A drone battery's balance plug hangs on a free tail of thin wires and needs a place to park in flight. The plug is 24.8 mm wide, 4.1 mm thick and 7.5 mm high, with its wires leaving at the top. It should stand upright outside the pack's rear end, its middle 4.5 mm behind the film sleeve and its foot 6 mm above the pack's underside. The sleeve there is flat across the middle 20 mm and then curves gently forward; its lower edge is rounded up to 5 mm, and an opening for the leads begins at 22 mm. The plug goes in and out by hand at every charge and must stay put through vibration. Nothing may cut the film. 300 a year.

A soft eye is enough: the plug is pushed in and rubber friction holds it. I laser-cut it from 5 mm EPDM sheet, which needs no tool at this volume and has no hard edge to cut the film.

The opening is as wide as the plug, 24.8 mm, but only 3.7 mm across, so the rubber is stretched by 0.4 mm over the plug's thickness. About 3 mm of rubber remains at the sides and behind, and 2.6 mm toward the pack.

The front edge is cut to the pack's own curve, so the whole edge can be glued to the sleeve. At 5 mm thick, the eye sits between 7 and 12 mm above the pack's underside, clear of the rounded edge below and of the leads' opening above. The plug stands out 1 mm below and 1.5 mm above, where fingers can push or pull it.

The part in CadQuery (millimetres):

```python
"""Plug keeper. A rubber eye on the pack's rear end; the balance plug is pushed into it for flight.
Its origin lies midway across the pack, 92 mm ahead of the sleeve's rear end and 7 mm above the pack's underside; +y points to the rear."""

import cadquery as cq

PACK_END = 85
PACK_END_W = 78
PACK_BULGE = 7
BALANCE_SIZE, KEEPER_T = (24.8, 4.1, 7.5), 5  # JST XH, nine ways
BALANCE_PLUG = (0, PACK_END + PACK_BULGE + 4.5)  # parked outside the pack's rear end

# the pack's bulged rear end
pack_end = (
    cq.Workplane("XY")
    .polyline([
        (PACK_END_W / 2, PACK_END - 2),
        (16, PACK_END + PACK_BULGE),
        (-16, PACK_END + PACK_BULGE),
        (-PACK_END_W / 2, PACK_END - 2),
    ])
    .close()
    .extrude(KEEPER_T)
    .edges("|Z").edges(">Y").fillet(30)
)

plug = (
    cq.Workplane("XY")
    .center(*BALANCE_PLUG)
    .rect(BALANCE_SIZE[0], BALANCE_SIZE[1] - 0.4)
    .extrude(KEEPER_T)
)

result = (
    cq.Workplane("XY")
    .center(0, BALANCE_PLUG[1] - 0.5)
    .rect(BALANCE_SIZE[0] + 6, BALANCE_SIZE[1] + 7)
    .extrude(KEEPER_T)
    .edges("|Z").edges(">Y").fillet(1)
    .cut(pack_end)
    .cut(plug)
)
```
